Cover the top, back and near flank of a laser cutter's moving carriage; a removable plate closes the far flank, 300 mm away over the outsides. From the middle of the front top edge, in mm back and down: the flank meets M4 threads of the carriage at 115/397 and 115/487, a nose cover (M4) at 10/147 and 10/417, and bellows (M5) at 190/337 and 320/337. A cable chain's bracket needs M4 threads in the flank at 630/132 and 720/132, and its leads enter at 675, 45 to 105 down. On top, a chain post needs M4 threads at 471, ±30; leads rise at 413; a 140 wide cap slides up and down from 188 forward. Beam and end buffers pass from 134 to 350 back, below 371 (foot to 386, below 580); a tray's rim passes at 332 down, 590 to 750 back; an end hood's roof passes from 376 to 590 back, below 347. Dust and sparks; 300 a year.

The cover has to straddle a beam, pass two bundles of leads and still open for service. I fold lid, near flank and back from one 2 mm DC01 sheet and leave the far side open for the removable plate. Two bends make the box.

It is 815 mm long, so that leads entering at 675 can turn forward in a wide curve. The back is 322 mm high and clears the tray's rim by 10. The flank is cut out round the beam, with 1 mm above the buffers, 4 behind the beam and 10 in front. Its strip behind the beam clears the hood's edge by 3.

The lid has a slot open to the front, 146 mm wide, which gives the moving cap 3 mm each side. A 63 x 96 mm opening behind it passes the rising leads. The flank's opening is 110 x 60 mm with 8 mm corners, and takes a rubber edge.

Clinch nuts give M4 threads for bracket and post, because 2 mm sheet is too thin to tap. Other holes are 5.5 mm, which lets M4 screws take up folding errors. Laser and press brake suit 300 a year.

The model, in CadQuery:

```python
"""Z box. Lid, near side and back."""

import cadquery as cq

SHEET = 2
THICK_SHEET = 3
PLATE = 15
BLOCK_25 = (48, 84, 40, 5.5, 35, 6)
BLOCK_15 = (34, 61, 28, 4.3, 26, 4)
ALU_PLATE = 18
BEAM_X = 1490
BEAM_Z = (955, 1130)
BEAM_W = 180
BEAM_SEAT = 6
HOOD_STEP = (1160, 1135)
X_BELLOWS_X = (1377, 1658)
X_BELLOWS_BACK = 990
CARRIAGE_Y = -280
BEAM_BACK, BEAM_FACE = BEAM_X - BEAM_W / 2, BEAM_X + BEAM_W / 2 + BEAM_SEAT
SADDLE_Z = BEAM_Z[1] + BEAM_SEAT + BLOCK_25[2]
BOX_HALF, BOX_X, BOX_Z, BOX_TAIL_Z = 150, (935, 1750), (946, 1547), 1225
CARRIAGE_HALF = BOX_HALF - SHEET
BODY_X = BEAM_FACE + BLOCK_25[2]
BODY_FACE = BODY_X + ALU_PLATE
RIB_H = 17
SLIDE_X = BODY_FACE + RIB_H + BLOCK_15[2]
SLIDE_FACE = SLIDE_X + PLATE
TOP_CAP_X = (1562, 1778)
TOP_CAP_HALF = 70
X_CHAIN = (82, 60, 110, 150, 19)
Z_CHAIN = (62.5, 52, 80, 200, 15)
X_CHAIN_X = 1075
SHELF_Z = HOOD_STEP[1] + SHEET + 2 * X_CHAIN[3]
CHAIN_POST_X = SLIDE_FACE + THICK_SHEET - 2 * Z_CHAIN[3]
CLINCH_HOLE = {4: 5.4, 5: 6.35}
TAB_XS, TAB_Z = (1430, 1560), 1210

BEND = 2 * SHEET  # outside radius
CORNER_GAP = SHEET + 0.2


def about(middle, half):
    return middle - half, middle + half


(back, front), (low, high) = BOX_X, BOX_Z
near, far = CARRIAGE_Y - BOX_HALF, CARRIAGE_Y + CARRIAGE_HALF


def bent(workplane, edge, end, length):
    """The lid with a flange bent down along one edge."""
    return (
        workplane.moveTo(end, high)
        .lineTo(edge + BEND, high)
        .tangentArcPoint((edge, high - BEND), relative=False)
        .lineTo(edge, BOX_TAIL_Z)
        .lineTo(edge + SHEET, BOX_TAIL_Z)
        .lineTo(edge + SHEET, high - BEND)
        .tangentArcPoint((edge + BEND, high - SHEET), relative=False)
        .lineTo(end, high - SHEET)
        .close()
        .extrude(length)
    )


def box_side():
    """Straddles the beam."""
    left, top = back + CORNER_GAP, high - BEND
    return [(left, top), (front, top), (front, low), (BODY_X, low), (BODY_X, SADDLE_Z + 1), (BEAM_BACK - 4, SADDLE_Z + 1), (BEAM_BACK - 4, X_BELLOWS_BACK),
            (X_BELLOWS_X[0], X_BELLOWS_BACK), (X_BELLOWS_X[0], BOX_TAIL_Z), (left, BOX_TAIL_Z)]


lid_and_back = bent(cq.Workplane("XZ", origin=(0, far, 0)), back, front, far - near - BEND)
lid_and_side = bent(cq.Workplane("YZ", origin=(back + BEND, 0, 0)), near, far, front - back - BEND)
back_wall = cq.Workplane("XY", origin=(back, near + CORNER_GAP, BOX_TAIL_Z)).box(
    SHEET, far - near - CORNER_GAP, high - BEND - BOX_TAIL_Z, centered=False
)
side_wall = cq.Workplane("XZ", origin=(0, near + SHEET, 0)).polyline(box_side()).close().extrude(SHEET)
p = lid_and_back.union(lid_and_side).union(back_wall).union(side_wall)

# openings for the top cap and the chains
top_cap_opening = (
    cq.Workplane("XY", origin=(TOP_CAP_X[0] - 3, CARRIAGE_Y, high - SHEET))
    .box(front + 20 - (TOP_CAP_X[0] - 3), 2 * (TOP_CAP_HALF + 3), SHEET, centered=(False, True, False))
    .edges("|Z")
    .fillet(4)
)
z_chain_opening = (
    cq.Workplane("XY", origin=(CHAIN_POST_X - 1, CARRIAGE_Y, high - SHEET))
    .box(Z_CHAIN[1] + 11, Z_CHAIN[2] + 16, SHEET, centered=(False, True, False))
    .edges("|Z")
    .fillet(4)
)
x_chain_opening = (
    cq.Workplane("XY", origin=(X_CHAIN_X, near, SHELF_Z + 5))
    .box(X_CHAIN[2], SHEET, X_CHAIN[1], centered=(True, False, False))
    .edges("|Y")
    .fillet(8)
)
p = p.cut(top_cap_opening).cut(z_chain_opening).cut(x_chain_opening)

# screw holes and clinch nut holes
side_screws = (
    [(BODY_X + ALU_PLATE / 2, z) for z in (1060, 1150)]
    + [(x, TAB_Z) for x in TAB_XS]
    + [(front - 10, z) for z in (1130, 1400)]
)
shelf_screws = [(x, SHELF_Z - 22) for x in about(X_CHAIN_X, 45)]
chain_post_screws = [(CHAIN_POST_X - 28, y) for y in about(CARRIAGE_Y, 30)]
side_plane = cq.Workplane("XZ", origin=(0, near + SHEET, 0))
lid_plane = cq.Workplane("XY", origin=(0, 0, high - SHEET))
p = (
    p.cut(side_plane.pushPoints(side_screws).circle(5.5 / 2).extrude(SHEET))
    .cut(side_plane.pushPoints(shelf_screws).circle(CLINCH_HOLE[4] / 2).extrude(SHEET))
    .cut(lid_plane.pushPoints(chain_post_screws).circle(CLINCH_HOLE[4] / 2).extrude(SHEET))
)

# the piece about its own datum
result = p.translate((-front, -CARRIAGE_Y, -high))
```
